- Covers a lower corner of a driverless truck's body around a safety scanner, which must see out.
- Datum: the end face of a rib, the outer face of a post at right angles to it, and the shelf under both.
- Rib: two M8 holes, 182.7 mm in from the post's face plane, 25 and 89 mm above the shelf.
- Post: 25.4 mm wide, its far edge 135.4 mm behind the rib's face plane. Two M5 holes 118.4 mm behind that plane, 12 and 102 mm up.
- The body's cover lies 3.04 mm outside both faces, cuts the corner at 45 degrees, 49.1 mm along each inner face, and ends 89 mm above the shelf. The upper M5 screw holds it too.
- Charging panel: 6.35 mm thick, lies on the guard over the rib, its edge 167.4 mm in from the post's face plane. The same M8 screws hold it, and the cover is cut away around it.
- The body's side wall begins at the post's far edge and stands 4.6 mm outside the post's face.
- Scanner: 78 mm across, axis 48.4 mm behind the rib's plane and 47.4 mm inside the post's. It reaches 76 mm up and looks out between 2 and 30 mm.
- Its view must come within 30 degrees of the end face and 45 degrees of the side.
- Knocks by feet and pallets. 300 a year.

The cover leaves 3.04 mm, so the guard is 3 mm mild steel sheet, laser cut and bent twice by 45 degrees to follow the cut corner. It is small enough to tumble, which takes off the edges that hands and shoes meet, and is then painted.

The scanner's body stands slightly proud of the corner, so a slot alone at beam height would foul it. The opening runs from the lower edge up to 84 mm, 8 mm above the scanner's top. A 30 mm strip is left over it, mostly hidden by the cover, and joins the two ends.

The end-face leg keeps 48 mm of full height for its M8 screws, and the side leg 23.9 mm, up to the post's front edge. Past those edges the scanner sees to within 27 degrees of the end face and 39 degrees of the side. The opening's upper corners have a 15 mm radius.

The side leg's rear edge stops 1.5 mm short of the side wall. Carried on to the post's far edge, it would end hard against the wall, with no gap for a bent and painted sheet. The M5 holes lie 15.5 mm from that rear edge.

The model, in build123d:

```python
"""Near scanner guard.

x and y count from the truck's origin: the rib's end face is at x = 480.44, the post's outer face at y = -375.44.
z = 0 is the guard's mid-height, 57 above the shelf.
"""

import math
from functools import cache
from build123d import *

T1 = 1.52
T3 = 3.04
T16 = 15.88
T25 = 25.4
CLEAR = {3: 3.4, 4: 4.5, 5: 5.5, 6: 6.6, 8: 9, 10: 11, 12: 13.5, 16: 17.5}
PX = (1, 0, 0)
PY = (0, 1, 0)
UP = (0, 0, 1)
SIDES = (-1, 1)
ADD, CUT = Mode.ADD, Mode.SUBTRACT
CASTER_H = 147
CASTER_SHIMS = 2  # sheets between a castor and the shelf, whose height leaves room for them
HALF = 380
FRONT = 485
CORNER = 50
SEAM_X = 345
SEAM_GAP = 1.5  # between the side wall's edge and the guard, for a bent and painted sheet
WING_Z0 = CASTER_H + CASTER_SHIMS * T1
RIB_Y = 180 + T25 / 2
WING_Z1 = WING_Z0 + T16
GUARD_H = 114
GUARD_Y0 = 178
COVER_R = 6
GUARD_Z, SLOT_Y, SLOT_Z1, SLOT_R = WING_Z1 + GUARD_H / 2, 226, 250, 15
COVER_SCREW_X = 362
GUARD_SCREW, GUARD_POST_W = GUARD_H / 2 - 12, 25.4
PANEL_SCREW = 32


def at(point, way=UP, across=None):
    """A place whose z points along way and whose x points along across."""
    return Plane(point, x_dir=across or (PY if abs(way[0]) > 0.99 else PX), z_dir=way).location


def outline(points, plane=Plane.XY):
    """A sketch through corners (u, v), or (u, v, radius) where they are rounded."""
    with BuildSketch(plane) as sketch:
        turning = sum(a[0] * b[1] - a[1] * b[0] for a, b in zip(points, [*points[1:], points[0]]))
        Polygon(*[p[:2] for p in points][:: 1 if turning > 0 else -1], align=None)
        for u, v, radius in (p for p in points if len(p) == 3):
            fillet(sketch.vertices().sort_by_distance((u, v, 0))[0], radius)
    return sketch.sketch


def mirrored(points):
    """An outline's half, completed across v = 0."""
    return [*points, *[(p[0], -p[1], *p[2:]) for p in reversed(points)]]


def block(xs, ys, zs, mode=ADD):
    with Locations((min(xs), min(ys), min(zs))):
        Box(abs(xs[1] - xs[0]), abs(ys[1] - ys[0]), abs(zs[1] - zs[0]), align=Align.MIN, mode=mode)


def boss(points, diameter, height, way=UP, mode=ADD):
    with Locations(*[at(p, way) for p in points]):
        Cylinder(diameter / 2, height, align=(Align.CENTER, Align.CENTER, Align.MIN), mode=mode)


def drill(points, diameter, depth, way=UP):
    """Holes whose mouths lie at the points and open toward way."""
    boss(points, diameter, depth, tuple(-v for v in way), CUT)


def prow(rear, front, half, corner, radius, inset=0.0, plane=Plane.XY):
    """The body's plan, with its two angled corners; inset moves front and sides inward."""
    front, half, corner = front - inset, half - inset, corner - inset * (2 - math.sqrt(2))
    return outline(mirrored([(rear, half), (front - corner, half, radius - inset), (front, half - corner, radius - inset)]), plane)


@cache
def make_scanner_guard():
    """The corner under the cover; the scanner looks through its slot, which is open below."""
    radius, top = COVER_R + T1, SLOT_Z1 - GUARD_Z
    with BuildPart() as guard:
        extrude(prow(SEAM_X + SEAM_GAP, FRONT, HALF, CORNER + 2, radius + T3, T1), GUARD_H / 2, both=True)
        extrude(prow(SEAM_X, FRONT, HALF, CORNER + 2, radius + T3, T1 + T3), GUARD_H / 2, both=True, mode=CUT)
        block((SEAM_X, FRONT), (-HALF, GUARD_Y0), (-GUARD_H, GUARD_H), CUT)
        block((SEAM_X + GUARD_POST_W, FRONT), (SLOT_Y, HALF), (-GUARD_H, top), CUT)
        fillet([e for e in guard.edges() if abs(e.center().Z - top) < 0.01 and (abs(e.center().Y - SLOT_Y) < 0.01 or abs(e.center().X - SEAM_X - GUARD_POST_W) < 0.01)], SLOT_R)
        drill([(FRONT, RIB_Y, s * PANEL_SCREW) for s in SIDES], CLEAR[8], 10, PX)
        drill([(COVER_SCREW_X, HALF, s * GUARD_SCREW) for s in SIDES], CLEAR[5], 10, PY)
    return guard.part


@cache
def make_near_scanner_guard():
    with BuildPart() as guard:
        add(mirror(make_scanner_guard(), Plane.XZ, mode=Mode.PRIVATE))
    return guard.part


result = make_near_scanner_guard()
```
